Under the mouse pad of a wire bonder, two thin steel shutters keep a 96 mm hole in the deck closed while the mouse's stem moves about in it. They lie one above the other, crossed at 90°, and each needs a flat layer that guides it: the shutter measures 148 × 106 × 0.3 mm with 44 mm corner radii, is pushed by the stem along its length, and must be free to slide 20 mm either way and then stop. The layers are stacked between the deck and a pad 196 mm across, on which the mouse runs under the operator's hand, so they should add little height; at two to a machine, 400 are needed a year.

Each layer is a spacer with a pocket right through it; deck, pad or the other layer closes it above and below. That makes it a flat piece, cut by laser from ABS sheet and glued into the stack, with no tooling.

The sheet is 0.5 mm thick: 0.3 for the shutter and 0.2 of play, so that it slides freely. Two layers then raise the pad by only 1 mm. Under a hand the play is lost, though: the pad is 1 mm ABS, and where it spans the pocket beside the hole, less than 1 N bends it by 0.2 mm. It then presses on the shutter, which drags. Before the stack is glued, the pad must be changed to 1 mm steel sheet, which is some 90 times as stiff.

The pocket is 148 + 2 × 20 = 188 mm long, and its ends are the stops. It is 106.4 mm wide, 0.2 mm more than the shutter at each side, which guides it without jamming. The corners have the shutter's own 44 mm radius. They also keep the pocket inside the round outline: the rim is still 3 mm wide at its narrowest.

The outside is a 196 mm circle like the pad. One part therefore serves both layers, the second simply turned by 90°.

The model, in CadQuery:

```python
"""Shutter guide."""

import cadquery as cq

PAD_D = 196
SHUTTER = (148, 106, 0.3)
SHUTTER_R = 44
SHUTTER_TRAVEL = 20
SHUTTER_PLAY = 0.2
SHUTTER_GUIDE_T = SHUTTER[2] + SHUTTER_PLAY


def make_shutter_guide():
    opening = (
        cq.Workplane("XY")
        .rect(SHUTTER[0] + 2 * SHUTTER_TRAVEL, SHUTTER[1] + 2 * SHUTTER_PLAY)
        .extrude(SHUTTER_GUIDE_T)
        .edges("|Z")
        .fillet(SHUTTER_R)
    )
    return cq.Workplane("XY").circle(PAD_D / 2).extrude(SHUTTER_GUIDE_T).cut(opening)


result = make_shutter_guide()
```
